100,000 times a year a toy puppy needs the outer half of its right front leg, a hollow leg with a paw that stands on the floor. Positions are in mm forward of a datum near the tail tip and above the floor: the inner half meets it in a plane 29 mm from the toy's middle at the floor, leaning inward by 6.3° with height, and has screw seats 2.4 mm inside that plane at (92.6, 41) and (90, 7), each with a socket 3.6 mm wide and 1 mm deep where the halves meet. The leg swings 8° each way about (86, 45) in an arched recess that ends 13.8 mm above and 14 mm behind that point, and the 230 g toy may fall on it from 850 mm.

The leg's top is rounded and ends 11.3 mm above the pivot, which leaves 2.5 mm under the arch. Downward it widens into a paw 28 mm long, with a flat sole for standing and a 1.4 mm round at its edge.

A shell with walls of about 1.6 mm in ABS is light and tough, and injection moulding forms it in one draw away from the seam. Two creases, 0.6 mm deep, mark the toes; they run out at their ends. The front one lies where the skin has turned some 57° from square to the draw. At the other's radius of 1.3 mm its rear wall would overhang by about 0.08 mm and catch in the mould. So its radius is 4 mm: the wall then rises at most 27° from the skin, which leaves 90 − 57 − 27 = 6° of draft. This crease is wider, about 3.6 mm against 2.1 mm, and looks softer.

Two 4.4 mm bosses take 2 × 6 mm tapping screws from the inner side, so none shows outside. With the heads 2.4 mm beyond the seam, 4.5 mm of each screw reaches into this piece, 0.9 mm of it in the spigot. Spigots 0.9 mm high line up the two halves. Whether the bosses survive the fall is to be tested.

CAD program (build123d, mm):

```python
"""Right front leg."""

import math
from functools import cache
from build123d import *

THIN = 1.5
DRAFT, PIN_DRAFT = 1, 0.6
FAR = 45  # beyond every skin
FRONT_LEG = [(-3, 81.6, 109.3, 7, 10.4), (2, 81.3, 109.3, 7, 10.6), (5, 81, 108.6, 7, 10.5), (8, 80.5, 106.5, 7, 10), (10, 80.2, 101.5, 6.9, 9), (12.5, 79.8, 98.5, 6.8, 8.4),
             (17, 79, 97.2, 6.7, 8), (25, 77.6, 95.6, 6.6, 7.8), (32, 76.6, 95.1, 6.5, 7.8), (39, 74.4, 97.2, 6.4, 8.2), (45, 73.7, 98.4, 6.2, 8.4), (51, 76.2, 96.6, 5.4, 7.2), (56.3, 86.5, 86.5, 0, 0)]
PAW_SEAM, LEG_SPLAY, SOLE_R = 29, 6.3, 1.4  # the front leg's seam at the floor, how it leans in, and the sole's round edge
FRONT_TOES = [([(102.6, 7.6), (104, 4.6), (104.6, 0.8)], 1.3), ([(105.6, 7.6), (107.2, 4.6), (107.8, 0.8)], 4)]  # path and radius of each crease; the front one is wide, so that its rear wall is free in the draw
SHORT_SCREW = 6
SEAT = 2.4
BOSS_D = 4.4
PILOT_D = 1.6
SPIGOT_D = 3.5
SPIGOT_H = 0.9
FRONT_SCREWS = [(92.6, 41), (90, 7)]


def polar(r, angle, at=(0, 0)):
    return at[0] + r * math.cos(math.radians(angle)), at[1] + r * math.sin(math.radians(angle))


def lean(height, draft=DRAFT):
    return abs(height) * math.tan(math.radians(draft))


def pin(at, tip, root, d, draft=PIN_DRAFT):
    """A boss or a cored hole along z: d across at its tip, wider by the draft at its root."""
    place, length = Plane((*at, tip), x_dir=(1, 0, 0), z_dir=(0, 0, root - tip)), abs(root - tip)
    return Solid.make_cone(d / 2, d / 2 + lean(length, draft), length, place) if draft else Solid.make_cylinder(d / 2, length, place)


def taper(a, b):
    """The flat-faced solid between two polygons."""
    sides = [(a[k - 1], a[k], b[k], b[k - 1]) for k in range(len(a))]
    return Solid(Shell([Face(Wire.make_polygon(points)) for points in (a, b, *sides)]))


def corners(x0, x1, y0, y1, z, grow=0):
    return [(x0 - grow, y0 - grow, z), (x1 + grow, y0 - grow, z), (x1 + grow, y1 + grow, z), (x0 - grow, y1 + grow, z)]


def ring(points):
    """The smooth closed curve through the points, in two halves."""
    half = len(points) // 2
    way = lambda k: ((points[k + 1] - points[k - 1]) * 8 - (points[k + 2] - points[k - 2])) / 12
    return Wire([Edge.make_spline((points * 2)[k:k + half + 1], [way(k), way(half - k)], parameters=list(range(half + 1)), scale=False) for k in (0, half)])


def quarter(angle, fullness):
    """A point of the unit superellipse."""
    c, s = math.cos(math.radians(angle)), math.sin(math.radians(angle))
    size = (abs(c) ** fullness + abs(s) ** fullness) ** (1 / fullness)
    return c / size, s / size


def blend(xs, values, x):
    """The smooth curve through the values, which never overshoots them."""
    rates = [(b - a) / (v - u) for a, b, u, v in zip(values, values[1:], xs, xs[1:])]
    slopes = [1.3 * rates[0], *(2 * p * q / (p + q) if p * q > 0 else 0 for p, q in zip(rates, rates[1:])), 1.3 * rates[-1]]
    k = max(i for i in range(len(rates)) if i == 0 or xs[i] <= x)
    h = xs[k + 1] - xs[k]
    t = (x - xs[k]) / h
    return (1 + 2 * t) * (1 - t) ** 2 * values[k] + t * (1 - t) ** 2 * h * slopes[k] + t * t * (3 - 2 * t) * values[k + 1] + t * t * (t - 1) * h * slopes[k + 1]


def limb(rows, fullness, inset=0, seam=lambda y: 0, around=28, rings=30):
    """A skin along y through rows; a row without size is a round end. With inset, the room inside it."""
    ys = [r[0] for r in rows]
    middles, squares = [(r[1] + r[2]) / 2 for r in rows], [[((r[2] - r[1]) / 2) ** 2 for r in rows], [r[3] ** 2 for r in rows], [r[4] ** 2 for r in rows]]

    def point(y, angle):
        half, behind, before = (math.sqrt(max(blend(ys, s, y), 0)) for s in squares)
        c, s = quarter(angle, fullness)
        return Vector(blend(ys, middles, y) + half * c, y, seam(y) + s * (before if s > 0 else behind))

    fine = [ys[0] + (ys[-1] - ys[0]) * (1 - 0.9994 * math.cos(math.pi * k / 400)) / 2 for k in range(401)]
    run = [0]
    for a, b in zip(fine, fine[1:]):
        run.append(run[-1] + max((point(b, t) - point(a, t)).length for t in (0, 90, 180, 270)))
    levels, meridians = [blend(run, fine, run[-1] * k / (rings - 1)) for k in range(rings)], []
    for angle in (360 * i / around - 135 for i in range(around)):
        normal = lambda y: (point(y + 0.01, angle) - point(y - 0.01, angle)).cross(point(y, angle + 1) - point(y, angle - 1)).normalized()
        meridians.append(list(zip(*(point(y, angle) - normal(y) * inset for y in levels))))
    levels = [sum(column) / around for column in zip(*(m[1] for m in meridians))]
    return Solid.make_loft([ring([Vector(blend(y, x, at), at, blend(y, z, at)) for x, y, z in meridians]) for at in (levels[1:-1] if inset else levels)])


def crease(skin, path, radius=1.3, depth=0.6):
    """The cutter of a groove between two toes: deep in its middle, running out at its ends."""
    hits = [max(skin.find_intersection_points(Axis((x, y, 0), (0, 0, 1))), key=lambda hit: hit[0].Z) for x, y in path]
    arc = Edge.make_three_point_arc(*(p + n * lift for (p, n), lift in zip(hits, (radius + 0.1, radius - depth, radius + 0.1))))
    return Solid.sweep(Face(Wire.make_circle(radius, Plane(arc @ 0, z_dir=arc % 0))), arc)


def above(y, z=0):
    """All that lies over the height y, with draft along z from the seam at z."""
    return taper(corners(-150, 150, y + lean(5), 150, z - 5), corners(-150, 150, y - lean(FAR), 150, z + FAR))


def below(y, z=0):
    return above(-y, z).mirror(Plane.XZ)


def leg_seam(y):
    return PAW_SEAM - y * math.tan(math.radians(LEG_SPLAY))


def spigot(at, way, seam=0):
    return pin(at, seam + way * SPIGOT_H, seam - way * 0.5, SPIGOT_D, 3)


def pilot(at, way, seat, length, d=PILOT_D):
    """The cored hole for a screw of that length whose head bears at seat."""
    return pin(at, seat - way * (length + 0.7), seat + way, d - 0.15)


LEG_PLANE = Plane((0, 0, PAW_SEAM), x_dir=(1, 0, 0), z_dir=(0, *polar(1, 90 - LEG_SPLAY)))


@cache
def front_form(inset, way):
    """The right front leg outside (1) or inside (-1) of its seam; with inset, the room in it."""
    with BuildPart() as form:
        add(front_skin(inset))
        split(bisect_by=LEG_PLANE.offset(-0.5 * way * bool(inset)), keep=Keep.TOP if way > 0 else Keep.BOTTOM)
        sole = below(inset, PAW_SEAM)
        add(sole if way > 0 else sole.mirror(Plane.XY.offset(PAW_SEAM)), mode=Mode.SUBTRACT)
        if not inset:
            fillet(form.edges(Select.NEW).filter_by(lambda edge: abs((edge @ 0.5).Z - PAW_SEAM) > 0.1), SOLE_R)
    return form.part


@cache
def front_skin(inset):
    return limb(FRONT_LEG, 2.3, inset, leg_seam, rings=38)


@cache
def make_right_front_leg():
    with BuildPart() as room:
        add(front_form(THIN + 0.1, 1))
        add([pin(at, leg_seam(at[1]) - 2, FAR, BOSS_D) for at in FRONT_SCREWS], mode=Mode.SUBTRACT)
    with BuildPart() as leg:
        add(front_form(0, 1))
        add(room.part, mode=Mode.SUBTRACT)
        add([crease(front_skin(0), *row) for row in FRONT_TOES], mode=Mode.SUBTRACT)
        add([spigot(at, -1, leg_seam(at[1])) for at in FRONT_SCREWS])
        add([pilot(at, -1, leg_seam(at[1]) - SEAT, SHORT_SCREW + 1) for at in FRONT_SCREWS], mode=Mode.SUBTRACT)
    return leg.part


result = make_right_front_leg()
```
